Safety latches on a puller's two hooks must snap shut behind the sling. Each latch needs its own return spring: 120,000 a year.

Datum is the latch's rivet, 3 mm in diameter.
- Along the rivet there is 6 mm for the spring, between the hook's lug and the latch's side wall.
- The inside of the latch's back passes 4.5 mm from the rivet's axis and runs 24 mm down from it.
- One end of the spring rests on the hook's body about 10 mm from the rivet, the other on the latch's back. With the latch shut, these two lines stand about 45 degrees apart.
- The latch opens inward by 62 degrees.
- Closing torque with the latch shut: at least 50 N mm, so that mud or a knock doesn't leave it open. A thumb must open it.
- Wet and dirty outdoors.

A torsion coil round the rivet fits the narrow space and needs no seat of its own. I use 0.9 mm spring wire, coiled, zinc plated and baked.

In the shut latch the coil is 7.5 mm in mean diameter, so its outside radius of 4.2 mm clears the latch's back by 0.3 mm. About 5.4 turns at 0.92 mm pitch make it 5.9 mm long, which fills the 6 mm beside the lug. More turns would be softer, but there is no room for them.

With its legs counted, the spring gives about 49 N mm a radian. Fitted with 68 degrees of preload, it closes the latch with 58 N mm. Fully open it reaches about 111 N mm, which a thumb manages easily. The wire then sees about 1,550 MPa. That is high, so samples should be cycled to check for set.

The straight legs are 10 mm long to the hook and 14 mm to the latch. The longer one presses well down the latch's back.

The program draws the spring free, as it is wound, with its legs 113 degrees apart. That makes 5.2 turns of 7.8 mm mean diameter at 0.95 mm pitch. Wound with its legs 45 degrees apart, as they sit in the shut latch, it would have no preload and would give 0 N mm there instead of at least 50.

CAD program (FreeCAD, mm):

```python
"""Latch spring, drawn free, as it is wound.

Z is the rivet's axis; the hook's leg points to -Y.
"""

import FreeCAD as App
import Part
from FreeCAD import Vector
from math import cos, radians, sin

LATCH_WIRE, LATCH_COIL_R, LATCH_PITCH, LATCH_TURNS, LATCH_LEGS, LATCH_LEG_ANGLES = 0.9, 3.75, 0.92, 5, (10, 14), (42, 177.2)  # as fitted, with the latch shut
LATCH_PRELOAD = 68  # degrees, from free to fitted


def polar(r, angle):
    return r * cos(radians(angle)), r * sin(radians(angle))


def bezier(*poles):
    curve = Part.BezierCurve()
    curve.setPoles(list(poles))
    return curve.toShape()


LATCH_SWEEP = 360 * LATCH_TURNS + LATCH_LEG_ANGLES[1] - LATCH_LEG_ANGLES[0]
wire = LATCH_WIRE
sweep_angle = LATCH_SWEEP - LATCH_PRELOAD
radius = LATCH_COIL_R * LATCH_SWEEP / sweep_angle  # the same wire in fewer turns
pitch = LATCH_PITCH * LATCH_SWEEP / sweep_angle  # the same length of coil
legs = LATCH_LEGS

along = Vector(*polar(1, sweep_angle + 90), 0)
halves = round(sweep_angle / 180)
step = sweep_angle / halves
rise = pitch * step / 360
half = Part.makeHelix(pitch, rise, radius)
coil = [
    half.rotated(Vector(0, 0, 0), Vector(0, 0, 1), i * step)
    .translated(Vector(0, 0, i * rise))
    .Edges[0]
    for i in range(halves)
]

first, last = coil[0], coil[-1]
start, end = first.valueAt(first.FirstParameter), last.valueAt(last.LastParameter)
first_leg = bezier(
    Vector(radius, -legs[0], 0), start - first.tangentAt(first.FirstParameter) * wire, start
)
last_leg = bezier(
    end, end + last.tangentAt(last.LastParameter) * wire, end + along * (2 * wire), end + along * legs[1]
)
path = Part.Wire([first_leg, *coil, last_leg])

profile = Part.Wire(
    Part.makeCircle(
        wire / 2,
        first_leg.valueAt(first_leg.FirstParameter),
        first_leg.tangentAt(first_leg.FirstParameter),
    )
)
spring = path.makePipeShell([profile], True, False)

result = spring
Part.show(result)
```
